Please design the fixed half of a prosthetic finger's knuckle. Datum is the knuckle axis; X points to the fingertip, Z to the back of the hand.

- A 2.5 mm spindle on the axis must not turn in your part. It also carries a bronze gear sector, 6 mm wide, with a flat 3.4 mm below the axis that must be kept from turning.
- The finger's fork, 9.1 mm wide inside, swings round your part through 91 degrees. Open, its foot lands 5.6 mm below the axis, at X -7.7 to -14.3. Closed, its underside (3.3 mm above the axis when open) lands 5.2 to 9.5 mm out.
- A mounting plate lies above your part, behind X -21.5. A lengthwise slot in its underside is 9.2 mm wide, with its roof 5.6 mm below the axis and 2.9 mm holes at X -24.3 and -29.3.
- A 1 mm tendon must wrap the axis at 5 mm radius and end here. Two 0.5 mm wires pass to the rear.
- The frame's channel is 9.6 mm wide, with its floor 10.9 mm below the axis.

Load: 245 N upward at X 17. 800 a year.

The load bends a bar that sticks out of the plate: 245 N x 38.5 mm = 9.4 Nm at the plate's edge. A bar 9 mm wide and 5 mm high sees 250 MPa there, half the yield of 7075-T6, so I mill it from that and anodise it.

A 6.1 mm slot leaves two cheeks of 1.45 mm round the sector; its floor, 3.4 mm below the axis, meets the sector's flat. The spindle is pressed into 2.48 mm bores.

The nose has 4.5 mm radius, which puts the cord's centre at 5 mm. The tendon then runs down a groove in one side and through a 1.2 mm hole to its knot, in a counterbore 4.5 mm deep. The wires have their own groove in the other side, with a fan-shaped mouth in which they swing. Along the bar both grooves lie at mid-height, where bending stress is least.

The bar's top is the open stop; a chin in front is the closed one. Two M2.5 threads take the plate's screws.

The part in CadQuery (millimetres):

```python
"""Knuckle block. The tendon runs over the rim of the cheek opposite the motor wires, down a groove and through the block to its knot."""

import math
import cadquery as cq

TRAVEL = 91  # from stop to stop
METAL_GRIP = 0.02  # interference of a pin in metal
LEAD_IN = 0.3  # chamfer of bores and shaft ends
M25 = 2.5
SPINDLE_D = 2.5
SECTOR_WIDTH = 6
SECTOR_SEAT = -3.4
BLOCK_WIDTH, BLOCK_TOP, BLOCK_LOW = 9, -5.6, -10.6
BLOCK_REAR, BLOCK_HEEL = -32, 1.5
CHIN_END, CHIN_ANGLE = 9.5, 62  # the closed stop: its end along the digit, and where it leaves the nose
NOSE_R, BLOCK_FILLET = 4.5, 1.6
SLOT_WIDTH = SECTOR_WIDTH + 0.1
MOUNT_X = (-24.3, -29.3)  # screws to the knuckle plate
GROOVE_WIDTH, TENDON_DEPTH, LEAD_DEPTH = 1.5, 1.2, 0.9  # grooves for tendon and motor wires
GROOVE_X, GROOVE_Z, GROOVE_R = -5.1, -8.1, 4
KNOT_X, KNOT_D, KNOT_DEPTH, KNOT_HOLE = -11, 2.8, 4.5, 1.2  # the tendon's knot lies deep in a counterbore, behind a cross hole
LEAD_R, LEAD_LEAVES = 2.9, 112  # the motor wires turn round the spindle inside the cheek, shut off from the gear sector
KEEL_LOW = 3.3


def polar(radius, degrees):
    return radius * math.cos(math.radians(degrees)), radius * math.sin(math.radians(degrees))


def across(y):
    """The side view at y; its normal points to -Y."""
    return cq.Workplane("XZ", origin=(0, y, 0))


def closed(x, z):
    """A point of the digit's side view, turned to the closed stop."""
    c, s = polar(1, -TRAVEL)
    return x * c - z * s, x * s + z * c


def rounded_line(sketch, corners):
    """Draws on through (x, y, radius) corners; the sketch stands at the first."""
    for before, corner, after in zip(corners, corners[1:], corners[2:]):
        point = cq.Vector(*corner[:2])
        back = (cq.Vector(*before[:2]) - point).normalized()
        ahead = (cq.Vector(*after[:2]) - point).normalized()
        reach = corner[2] / math.tan(back.getAngle(ahead) / 2)
        start, end = point + back * reach, point + ahead * reach
        sketch = sketch.lineTo(start.x, start.y).tangentArcPoint((end.x, end.y), relative=False)
    return sketch.lineTo(*corners[-1][:2])


# Corners (x, z, radius) of the side view, from the nose's rear round the tail to the chin, on which the closed finger's underside stops
leave = polar(NOSE_R, CHIN_ANGLE)
throat = leave[0] + (leave[1] - KEEL_LOW) * math.tan(math.radians(CHIN_ANGLE))
FINGER_BLOCK = [
    (-NOSE_R, 0, 0),
    (-NOSE_R, BLOCK_TOP, BLOCK_FILLET),
    (BLOCK_REAR, BLOCK_TOP, 0.5),
    (BLOCK_REAR, BLOCK_LOW, 0.5),
    (BLOCK_HEEL, BLOCK_LOW, 1),
    (*closed(CHIN_END, KEEL_LOW), 0.5),
    (*closed(throat, KEEL_LOW), BLOCK_FILLET),
    (*closed(*leave), 0),
]

# Two cheeks hold the sector
block = (
    rounded_line(across(0).moveTo(-NOSE_R, 0), FINGER_BLOCK)
    .threePointArc((0, NOSE_R), (-NOSE_R, 0))
    .close()
    .extrude(BLOCK_WIDTH / 2, both=True)
)
sector_slot = cq.Workplane("XY", origin=(0, 0, SECTOR_SEAT)).box(
    3 * NOSE_R, SLOT_WIDTH, 2 * NOSE_R, centered=(True, True, False)
)
block = block.cut(sector_slot)

# The motor wires lie in a groove in one of the cheeks, covered by the finger's fork, and swing in its fan-shaped mouth
half = GROOVE_WIDTH / 2
hub, rim = LEAD_R - half, LEAD_R + half
low, high = GROOVE_Z - half, GROOVE_Z + half
groove_end = BLOCK_REAR - 2
hub_leaves = LEAD_LEAVES - TRAVEL
hub_x, hub_z = polar(hub, hub_leaves)
run_x, run_z = polar(6, hub_leaves - 90)

lead = rounded_line(
    across(-BLOCK_WIDTH / 2).moveTo(groove_end, high),
    [(groove_end, high, 0), (-rim, high, GROOVE_R - half), (-rim, 0, 0)],
)
lead = (
    lead.threePointArc(polar(rim, (180 + LEAD_LEAVES) / 2), polar(rim, LEAD_LEAVES))
    .polarLine(6, LEAD_LEAVES - 90)
    .lineTo(3 * NOSE_R, 0)
    .lineTo(hub_x + run_x, hub_z + run_z)
    .lineTo(hub_x, hub_z)
    .threePointArc(polar(hub, (180 + hub_leaves) / 2), (-hub, 0))
)
lead = rounded_line(lead, [(-hub, 0, 0), (-hub, low, GROOVE_R + half), (groove_end, low, 0)])
block = block.cut(lead.close().extrude(-LEAD_DEPTH))

# Spindle bore
block = block.copyWorkplane(across(-BLOCK_WIDTH / 2)).pushPoints([(0, 0)]).hole(SPINDLE_D - METAL_GRIP)
block = (
    block.faces("<Y or >Y")
    .edges(cq.selectors.BoxSelector((-0.5, -BLOCK_WIDTH, -0.5), (0.5, BLOCK_WIDTH, 0.5)))
    .chamfer(LEAD_IN)
)

# Tendon groove
front, rear = GROOVE_X + half, GROOVE_X - half
tendon = rounded_line(
    across(BLOCK_WIDTH / 2).moveTo(front, -1),
    [(front, -1, 0), (front, low, GROOVE_R + half), (KNOT_X, low, 0)],
).threePointArc((KNOT_X - half, GROOVE_Z), (KNOT_X, high))
tendon = rounded_line(
    tendon,
    [(KNOT_X, high, 0), (rear, high, GROOVE_R - half), (rear, -1, 0)],
).threePointArc((GROOVE_X, -1 + half), (front, -1))
block = block.cut(tendon.close().extrude(TENDON_DEPTH))

# Knot and mounting screws
block = (
    block.copyWorkplane(across(-BLOCK_WIDTH / 2))
    .pushPoints([(KNOT_X, GROOVE_Z)])
    .cboreHole(KNOT_HOLE, KNOT_D, KNOT_DEPTH)
)
block = block.copyWorkplane(cq.Workplane("XY")).pushPoints([(x, 0) for x in MOUNT_X]).hole(M25)

result = block
```
